This piece carries the left wheel's motor and gears, and swings to let the wheel drop. Datum: pivot axis and motor face; (rearward, up), and outboard, in mm.
- Motor on the pivot: 27.7 across, 38 long, inboard; pilot 10, two M3 holes 17 apart.
- Gear pins, 2 x 17.8, at (14.6, 3.6), (32.2, 0.1) and (51, 2), the last being the wheel's axis. Gear tip radii 12.3, 14.8 and 15.1; the gears need 16.1 of depth. A cover closes the outboard side and holds the wheel and the outer journal.
- Inner journal: a saddle of 31.4 bore, 16.8 to 19.8 inboard.
- Wheel load: up to 34 N, taken by a fixed stop 17.6 above the axle.
- Spring: 15 N rearward at (0, 30), 14.6 outboard.
- At 24 degrees of drop it must press a switch at (-8.2, 17.7), 14.6 outboard.
- 150,000 a year.

Shaft spacing decides the material: glass-filled nylon stays stiff with three meshes in one case. It is moulded, and parts at the open face.

The motor sits in a sleeve, and the sleeve is the journal. That saves a separate pivot and keeps the motor from swinging. The sleeve is 31.4 outside at its root and 21 long; drafted inside and out, its wall thins from 1.8 to 1.3 mm at the open end.

The case has 1.7 mm walls and a 2 mm floor. The pins press into bosses with 0.02 mm of interference, and the axle's boss is the tallest, so its pin is held over 9 mm. The round back of the case above the axle meets the stop directly, so the wheel's load doesn't bend the arm lengthwise.

The horn for the spring is 7 x 3 mm. From the case's edge the lever is 14 mm: 15 x 14 / 24.5 = 9 MPa. A short finger beside it swings up to the switch at full drop.

The part in FreeCAD (millimetres):

```python
"""Left arm."""

import math

import FreeCAD as App
import Part
from FreeCAD import Vector

SIDES = (1, -1)  # left, right
DRAFT = 0.6
STAGE_1, STAGE_2, STAGE_3 = (12, 48, 0.5), (12, 48, 0.6), (12, 42, 0.7)
SHIFT = 0.3
PIN_D = 2
MOTOR_SCREWS = 17
CASE_WALL = 1.7
CASE_FLOOR = 2
TIP_ROOM = 0.7
END_PLAY = 0.15
PLANE_2 = (5.9, 9.9)
PLANE_3 = (10.4, 15.4)
FIRST_BOSS = (3.9, 4)  # diameter and top; it reaches into the first gear, so that the pin has a long seat
DRIVE_CAN = (27.7, 38, 10)
TYRE_D = 70
AXLE_Y = 13
PIVOT = (-38, 33)
ARM_DEPTH = 16.1
SLEEVE_D = 31.4
SLEEVE_L = 21
HORN, HORN_W, HORN_T, FINGER = 30, 7, 3, (19, 139)
SMALL_PILOT = 1.7
CLEAR = 3.2
LEAD_IN = 0.4


def polar(r, degrees, x=0, y=0):
    return x + r * math.cos(math.radians(degrees)), y + r * math.sin(math.radians(degrees))


def heading(a, b):
    return math.degrees(math.atan2(b[1] - a[1], b[0] - a[0]))


def belt(circles, z):
    """The outline drawn taut round (x, y, r) circles, which are listed anticlockwise."""
    normals = [heading(a, b) - math.degrees(math.acos((a[2] - b[2]) / math.dist(a[:2], b[:2]))) for a, b in zip(circles, circles[1:] + circles[:1])]
    arcs = []
    for (x, y, r), start, end in zip(circles, normals[-1:] + normals, normals):
        turns = (start, start + (end - start) % 360 / 2, end)
        arcs.append([Vector(*polar(r, turn, x, y), z) for turn in turns])
    edges = []
    for arc, following in zip(arcs, arcs[1:] + arcs[:1]):
        edges.append(Part.Arc(*arc).toShape())
        edges.append(Part.LineSegment(arc[2], following[0]).toShape())
    return Part.Face(Part.Wire(edges))


def outline(circles, outward, inward, inset, z):
    """The wire along (x, y, r) circles, anticlockwise, with a radius at its outward corners and another at its inward ones.

    r is negative where the wire runs clockwise, round an ear that is left out.
    """
    joints = []
    for a, b in zip(circles, circles[1:] + circles[:1]):
        r = -inward if a[2] > 0 and b[2] > 0 else outward
        joints.append((*between(a[:2], abs(a[2] - r), b[:2], abs(b[2] - r), -1), r))
    arcs = []
    for (x, y, r), before, after in zip(circles, joints[-1:] + joints, joints):
        start, end = heading((x, y), before), heading((x, y), after)
        sweep = (end - start) % 360 if r > 0 else -((start - end) % 360)
        arcs.append([Vector(*polar(abs(r - inset), turn, x, y), z) for turn in (start, start + sweep / 2, end)])
    edges = []
    for arc, following, (x, y, r) in zip(arcs, arcs[1:] + arcs[:1], joints):
        centre = Vector(x, y, z)
        way = (arc[2] - centre) + (following[0] - centre)
        middle = centre + way * (abs(r - inset) / way.Length)
        edges.append(Part.Arc(*arc).toShape())
        edges.append(Part.Arc(arc[2], middle, following[0]).toShape())
    return Part.Wire(edges)


def prism(circles, outward, inward, z0, z1):
    """The outline, true at z0, drawn to z1 and narrowing by the draft."""
    taper = abs(z1 - z0) * math.tan(math.radians(DRAFT))
    return Part.makeLoft([outline(circles, outward, inward, 0, z0), outline(circles, outward, inward, taper, z1)], True, True)


def cone(d, place, z0, z1, draft=DRAFT):
    """A disc, true at z0, drawn to z1 and narrowing by the draft."""
    height = abs(z1 - z0)
    return Part.makeCone(d / 2, d / 2 - height * math.tan(math.radians(draft)), height, Vector(*place, z0), Vector(0, 0, z1 - z0))


def level_edges(solid, z):
    return [edge for edge in solid.Edges if all(abs(v.Z - z) < 1e-4 for v in edge.Vertexes)]


def rooted(d, place, top, root, r):
    """A boss that runs out in a radius into the face that its wide end stands on."""
    foot = root - 0.1
    plate = Part.makeCylinder(d, 1, Vector(*place, foot - 1))  # lies within the floor
    whole = cone(d, place, top, foot, -DRAFT).fuse(plate)
    return whole.makeFillet(r, [edge for edge in level_edges(whole, foot) if edge.Length < 5 * d])


def hole(d, place, z0, z1):
    return Part.makeCylinder(d / 2, z1 - z0, Vector(*place, z0))


def lead_in(d, place, mouth, way, size=LEAD_IN):
    """Chamfer at the mouth of a bore that runs from there along z by way."""
    return cone(d + 2 * size, place, mouth, mouth + way * (size + 0.1), 45)


def centres(stage):
    return (stage[0] + stage[1]) * stage[2] / 2


def room_for(count, module, shift=-SHIFT):
    return (count / 2 + 1 + shift) * module + TIP_ROOM


def between(a, ra, b, rb, side):
    """The point at ra from a and rb from b, on the left (1) or right (-1) of their line."""
    d = math.dist(a, b)
    return polar(ra, heading(a, b) + side * math.degrees(math.acos((ra * ra + d * d - rb * rb) / (2 * ra * d))), *a)


MOTOR, MOTOR_ROOM, EAR_D = (0, 0), 14.3, 5.2
AXLE = (AXLE_Y - PIVOT[0], TYRE_D / 2 - PIVOT[1])
ARM_FIRST = polar(centres(STAGE_1), 14)
ARM_SECOND = between(ARM_FIRST, centres(STAGE_2), AXLE, centres(STAGE_3), -1)
ARM_ROOMS = ((*MOTOR, MOTOR_ROOM), (*ARM_FIRST, room_for(*STAGE_1[1:])), (*ARM_SECOND, room_for(*STAGE_2[1:])), (*AXLE, room_for(*STAGE_3[1:])))
ARM_EARS = [polar(12.4, 220), *(between(ARM_SECOND, 18, AXLE, 18.4, s) for s in SIDES)]
PIN_SEAT = PIN_D - 0.02
PIN_FOOT = 1


def motor_holes(first):
    return [polar(MOTOR_SCREWS / 2, heading(MOTOR, first) + s * 90) for s in SIDES]


def case_plan(rooms, ears):
    """The circles along the outside of the case; the motor's ear lies within it."""
    motor, first, second, axle = [(x, y, r + CASE_WALL) for x, y, r in rooms]
    _, left, right = [(*ear, (EAR_D + 0.8) / 2) for ear in ears]
    return [motor, first, second, right, axle, left, second, first]


def case_room(rooms, ears):
    """The circles along the inside of the case; the outer ears each cut into two rooms."""
    motor, first, second, axle = rooms
    rear, left, right = [(*ear, -EAR_D / 2) for ear in ears]
    return [motor, rear, motor, first, second, right, second, axle, right, axle, left, axle, second, left, second, first]


arm = prism(case_plan(ARM_ROOMS, ARM_EARS), 0, CASE_WALL / 2, ARM_DEPTH, 0)
horn = belt([(0, 0, HORN_W / 2), (0, HORN, HORN_W / 2)], ARM_DEPTH - HORN_T).extrude(Vector(0, 0, HORN_T))
finger = belt([(0, 0, 3), (*polar(*FINGER), 1.2)], ARM_DEPTH - HORN_T).extrude(Vector(0, 0, HORN_T))
arm = arm.fuse(horn).fuse(finger).removeSplitter()
arm = arm.cut(hole(2, (0, HORN), 0, ARM_DEPTH))  # eye for the spring's hook
arm = arm.fuse(cone(SLEEVE_D, MOTOR, 0, -SLEEVE_L)).removeSplitter()
can_room = cone(DRIVE_CAN[0] + 0.15, MOTOR, 0, -SLEEVE_L, -DRAFT)
arm = arm.cut(can_room.makeFillet(CASE_WALL / 2, [edge for edge in level_edges(can_room, 0)]))

# Room for the gears, with its inside corners rounded; the floor is the narrow end
taper = (ARM_DEPTH - CASE_FLOOR) * math.tan(math.radians(DRAFT))
room = prism(case_room(ARM_ROOMS, ARM_EARS), CASE_WALL / 2 + taper + 0.1, 0.6, ARM_DEPTH, CASE_FLOOR)
arm = arm.cut(room.makeFillet(CASE_WALL / 2, level_edges(room, CASE_FLOOR)))

# A boss for each (place, diameter, top) pin
pins = [(ARM_FIRST, *FIRST_BOSS), (ARM_SECOND, 4.6, PLANE_2[0] - END_PLAY), (AXLE, 5.6, PLANE_3[0] - END_PLAY)]
for place, d, top in pins:
    arm = arm.fuse(rooted(d, place, top, CASE_FLOOR, CASE_WALL / 2))
arm = arm.removeSplitter()
for place, _, top in pins:
    arm = arm.cut(hole(PIN_SEAT, place, PIN_FOOT, ARM_DEPTH))
    arm = arm.cut(lead_in(PIN_SEAT, place, top, -1, 0.3))

# The motor's holes
arm = arm.cut(hole(DRIVE_CAN[2] + 0.1, MOTOR, 0, CASE_FLOOR))
arm = arm.cut(lead_in(DRIVE_CAN[2] + 0.1, MOTOR, 0, 1))
for place in motor_holes(ARM_FIRST):
    arm = arm.cut(hole(CLEAR, place, 0, CASE_FLOOR))

# Tapered holes for thread-forming screws
for ear in ARM_EARS:
    arm = arm.cut(cone(SMALL_PILOT + 0.04, ear, ARM_DEPTH, ARM_DEPTH - 9))
    arm = arm.cut(cone(2.4, ear, 0, ARM_DEPTH - 10.2))

result = arm.removeSplitter()
Part.show(result)
```
